- Hinge pin of a folding propeller blade; eight per drone, 400,000 a year.
- Datum: the seat for its upper end in the hub's top plate; all depths run down from it.
- Top plate: hole 1.66 mm down to 1.3 mm. The recess above the seat is 3.6 mm wide and 0.6 mm deep.
- Blade eye: bore 1.75 mm, 2.85 mm thick, in a gap from 1.3 to 4.3 mm. It must turn freely.
- Lower plate: plastic, hole 1.575 mm, from 4.3 to 5.9 mm. The pin must hold here for good and not come out below.
- Load: the blade pulls sideways with about 14 N at speed.
- Seen by the buyer; dry outdoor use.

At 400,000 a year a pin with a head should be formed from wire, not turned. I choose a cold-heading steel, C10C, headed in one blow, knurled by rolling, then nickel plated against rust and for looks.

The shank is 1.6 mm. As a beam over the 3 mm gap it sees at most 14 x 3/4 = 10.5 N·mm, and with a section modulus of 0.40 mm³ that is 26 MPa. Strength is no problem; the hole sizes decide the diameter. It slides through the top plate, leaves the blade 0.15 mm of play and presses into the lower plate, where a knurled tip holds it. A smooth tip would be only 0.025 mm over the hole, and could work loose as the plastic creeps. So the last 1.3 mm has a rolled straight knurl, 1.64 mm across the plated crests, which is 0.065 mm over the lower hole and still 0.02 mm under the top plate's. Its twelve grooves go down to 1.49 mm, less than the hole, so that the plastic creeps into them.

The length is 5.8 mm, so the tip stops 0.1 mm short of the underside. A 0.15 mm chamfer starts it in the hole.

The head is 2.4 mm across and 0.5 mm high, which just disappears in the recess. Its top edge is rounded.

The part in CadQuery (millimetres):

```python
"""Blade pin. Its tip is knurled for the lower plate."""

import cadquery as cq

PIN_D = 1.6
PIN_HEAD = 2.4
PIN_HEAD_H = 0.5
PIN_L = 5.8
KNURL_D = 1.64  # across the plated crests
KNURL_L = 1.3
GROOVES = 12
GROOVE_D = 0.15  # the grooves give about as much metal as the crests take

pin = cq.Workplane("XY").circle(PIN_HEAD / 2).extrude(PIN_HEAD_H).faces(">Z").edges().fillet(0.2)
pin = pin.union(cq.Workplane("XY").circle(PIN_D / 2).extrude(KNURL_L - PIN_L))

tip = cq.Workplane("XY", origin=(0, 0, -PIN_L))
pin = pin.union(tip.circle(KNURL_D / 2).extrude(KNURL_L).faces("<Z").edges().chamfer(0.15))

# the knurl's straight grooves
grooves = (
    tip.polarArray(KNURL_D / 2, 180 / GROOVES, 360, GROOVES)
    .circle(GROOVE_D / 2)
    .extrude(KNURL_L)
)

result = pin.cut(grooves)
```
